In a two-jaw gripper this piece links the piston rod to two rollers, 6.97 mm in diameter and 7.2 mm long, on 3 mm pins 11.8 mm long, whose axes lie 14 mm each side of the centre. It travels 23.2 mm up and down under 393 N of push and 352 N of pull, in a pocket 13.5 mm wide crossed by a greased channel 20 mm wide and 30 mm long with 4.1 mm corners, and the channel must take 650 N of side thrust, whose line crosses the centre 3.8 mm above the roller axes. The rod comes from below with a 5.98 mm spigot 2 mm long and an M5 stud ending 8.4 mm above its shoulder. From the roller axes, the floor is 4.9 mm below at one end of travel; at the other a cover is 7.2 mm above, with a central boss 16 mm across and 2 mm deep. The jaws' slotted levers, 7 mm thick, straddle the rollers and swing to within 4.85 mm of the centre. Jaw hubs limit the length to 18 mm each side; 2,000 a year.

The side thrust decides the shape. A shoe on each flank, 19.97 mm wide, runs in the channel with 0.03 mm of play. Its flanks reach from 4.25 mm below the roller axes to 6.6 mm above, so the thrust line passes between their ends and the piece is not tipped. The pressure is about 9 MPa.

Between the shoes a saddle is cut down to the 8.5 mm thick body, with a 17 mm round that clears the cover's boss. The forks are 7.4 mm wide for the rollers and levers, and are cut in to 4.3 mm from the centre, which clears the levers' tips by 0.55 mm. Their pin holes are 2.98 mm, a press fit, and the 13.35 mm body lets the pocket's walls cover the pin ends.

I mill it from tempered 42CrMo4 bar, because the thin fork cheeks need toughness and only the shoes need to be hard; those are induction hardened and ground. A 6 mm seat, 2.3 mm deep, centres the rod's spigot, with M5 above it.

The part in FreeCAD (millimetres):

```python
"""Crosshead."""

import FreeCAD as App
import Part
from FreeCAD import Vector

EDGE = 0.3
MOUTH = 0.2
DOWN = Vector(0, 0, -1)
FRONT = Vector(0, -1, 0)
REAR = Vector(0, 1, 0)
SIDES = (-1, 1)
GUIDE_W = 13.5
CHANNEL_W = 20.0
CHANNEL_Y = 15.0
CHANNEL_R = 4.1
PLATE_BOSS_D = 16.0
CAGE_BORE = 3.0
DRIVE_X = 14.0
DRIVE_PIN_D = CAGE_BORE
CROSS_W, CROSS_H, CROSS_R = GUIDE_W - 0.15, 8.5, 3.6
FORK_W, BRIDGE_X, CROSS_PIN_HOLE = 7.4, 4.3, DRIVE_PIN_D - 0.02
SHOE_W, SHOE_Y, SHOE_TOP, SHOE_R = CHANNEL_W - 0.03, CHANNEL_Y - CHANNEL_R, 6.6, 0.5
SADDLE_W, SADDLE_D = CROSS_W + 0.4, PLATE_BOSS_D + 1.0  # between the shoes' tops, clear of the plate's boss
SPIGOT_SEAT_D, SPIGOT_SEAT_DEPTH = 6.0, 2.3  # centres the rod between the shoes


def bored(point, way, d, depth, lead=0.0):
    """A flat-bottomed hole with a lead-in, from a point on a face that looks along way."""
    hole = Part.makeCylinder(d / 2, depth, point, -way)
    if lead:
        hole = hole.fuse(Part.makeCone(d / 2 + lead, d / 2, lead, point, -way))
    return hole


def rounded_bar(width, length, top, radius):
    """A bar along y, standing on the crosshead's underside, with its long edges rounded."""
    bottom = -CROSS_H / 2
    bar = Part.makeBox(width, length, top - bottom, Vector(-width / 2, -length / 2, bottom))
    long_edges = [e for e in bar.Edges if e.BoundBox.YLength > length / 2]
    return bar.makeFillet(radius, long_edges)


def rectangle(x, width, depth, z):
    """A rectangular wire centred on (x, 0, z)."""
    w, d = width / 2, depth / 2
    return Part.makePolygon([
        Vector(x - w, -d, z),
        Vector(x + w, -d, z),
        Vector(x + w, d, z),
        Vector(x - w, d, z),
        Vector(x - w, -d, z),
    ])


crosshead = rounded_bar(2 * (DRIVE_X + CROSS_R), CROSS_W, CROSS_H / 2, CROSS_R)

# Guide shoes, and the saddle between them
shoes = rounded_bar(SHOE_W, 2 * SHOE_Y, SHOE_TOP, SHOE_R)
saddle = Part.makeBox(CHANNEL_W, SADDLE_W, SHOE_TOP, Vector(-CHANNEL_W / 2, -SADDLE_W / 2, CROSS_H / 2))
saddle = saddle.fuse(Part.makeCylinder(SADDLE_D / 2, SHOE_TOP, Vector(0, 0, CROSS_H / 2)))
crosshead = crosshead.fuse(shoes).removeSplitter()
crosshead = crosshead.cut(saddle).removeSplitter()

# Forks for the rollers
for s in SIDES:
    x = s * (BRIDGE_X + DRIVE_X)
    slot = Part.makeBox(2 * DRIVE_X, FORK_W, CROSS_H, Vector(x - DRIVE_X, -FORK_W / 2, -CROSS_H / 2))
    crosshead = crosshead.cut(slot)
    chamfer = Part.makeLoft([
        rectangle(x, 2 * (DRIVE_X + EDGE), FORK_W + 2 * EDGE, CROSS_H / 2),
        rectangle(x, 2 * DRIVE_X, FORK_W, CROSS_H / 2 - EDGE),
    ], True, True)
    crosshead = crosshead.cut(chamfer)
for s, way in zip(SIDES, (FRONT, REAR)):
    for a in SIDES:
        point = Vector(a * DRIVE_X, s * CROSS_W / 2, 0)
        crosshead = crosshead.cut(bored(point, way, CROSS_PIN_HOLE, CROSS_W / 2, EDGE))

# Seat and thread for the rod
underside = Vector(0, 0, -CROSS_H / 2)
crosshead = crosshead.cut(bored(underside, DOWN, SPIGOT_SEAT_D, SPIGOT_SEAT_DEPTH, MOUTH))
crosshead = crosshead.cut(bored(underside, DOWN, 5, CROSS_H))

result = crosshead.removeSplitter()
Part.show(result)
```
